Operators on the floor switch an overhead busway unit by pulling this handle with a hook stick, to ON and to OFF, with at most 130 N. The unit hangs under the busway, so straight out from it is straight down to the floor. It sits on a hub with an M6 stud on the axis and two M5 screws 11 mm either side, and turns through 72 degrees against up to 9.21 Nm. Measured from its seat, the rim of the unit's cover lies only 1.8 mm below and in the path of the sweep, the unit's side wall lies 4.8 mm below, and there is 72 mm of room above; at ON, with the line of those screws 58 degrees from straight out, nothing may reach more than 170 mm outward of the axis. Dry rooms, 3,000 a year.

Both pulls come from the floor, so the handle has an arm on each side of the hub. An eye 60 mm out would need about 154 N and miss the 130 N limit; 71 mm would meet it for a pull square to the arm. But the pull is straight down, and at ON the arms stand 32 degrees from that line: at 60 mm the lever would then be only 60 x sin 32 = 31.8 mm, and the pull could reach 9.21 / 0.0318 = 290 N. Both arms are therefore 142 mm long: 142 x sin 32 = 75.2 mm, and 9.21 / 0.0752 = 122 N, which is the most that either eye can need.

Flat, the arm that points outward at ON would pass 1.8 mm over the cover's rim and the other one 4.8 mm over the side wall, with no room for a hook. Both are therefore cranked 30 mm outward. The eyes are 23 mm wide, with 7.5 mm of metal round them.

The crank sets the thickness. A 130 N pull twists the upright of either arm with 130 x 117.5 = 15.3 Nm, which gives 109 MPa of shear in a 38 x 3.42 mm section. At 2.28 mm it would be about 240 MPa, and S355 yields in shear at about 205.

It is one strip, laser cut and bent four times. At ON it reaches 139 mm outward.

The part in FreeCAD (millimetres):

```python
"""Handle."""

import FreeCAD as App
import Part
from FreeCAD import Vector

BAR = 4.76
HUB_HOLE = 5.3
HANDLE_WIDTH, HANDLE_STOCK, ARM, EYE, STEP, RISE = 38, 3.42, 142, 23, 24.5, 30
HUB_SCREWS = [(0, 11), (0, -11)]


def hub_holes():
    holes = [Part.makeCylinder(HUB_HOLE / 2, 2 * BAR, Vector(x, y, -BAR)) for x, y in HUB_SCREWS]
    return holes + [Part.makeCylinder(6.4 / 2, 2 * BAR, Vector(0, 0, -BAR))]


end = HANDLE_WIDTH / 2
top = RISE + HANDLE_STOCK
inside, outside = STEP - HANDLE_STOCK / 2, STEP + HANDLE_STOCK / 2

# Side profile of the strip with sharp corners
profile = [
    (-ARM, top), (-inside, top), (-inside, HANDLE_STOCK),
    (inside, HANDLE_STOCK), (inside, top), (ARM, top),
    (ARM, RISE), (outside, RISE), (outside, 0),
    (-outside, 0), (-outside, RISE), (-ARM, RISE),
]
points = [Vector(x, -end, z) for x, z in profile]
strip = Part.Face(Part.makePolygon(points + points[:1])).extrude(Vector(0, HANDLE_WIDTH, 0))


def bend_edges(shape, heights):
    """Edges across the strip at the bends, at the given heights."""
    edges = []
    for e in shape.Edges:
        c = e.CenterOfMass
        if abs(c.y) < 1e-4 and abs(c.x) < outside + 0.01 and any(abs(c.z - z) < 1e-4 for z in heights):
            edges.append(e)
    return edges


# Bends: one thickness inside, two outside
strip = strip.makeFillet(2 * HANDLE_STOCK, bend_edges(strip, (0, top)))
strip = strip.makeFillet(HANDLE_STOCK, bend_edges(strip, (HANDLE_STOCK, RISE)))

# Round ends with their eyes
places = [Vector(-ARM, 0, RISE), Vector(ARM, 0, RISE)]
handle = strip.multiFuse([Part.makeCylinder(end, HANDLE_STOCK, p) for p in places]).removeSplitter()
eyes = [Part.makeCylinder(EYE / 2, HANDLE_STOCK + 2, p - Vector(0, 0, 1)) for p in places]
handle = handle.cut(eyes + hub_holes())

result = handle.removeSplitter()
Part.show(result)
```
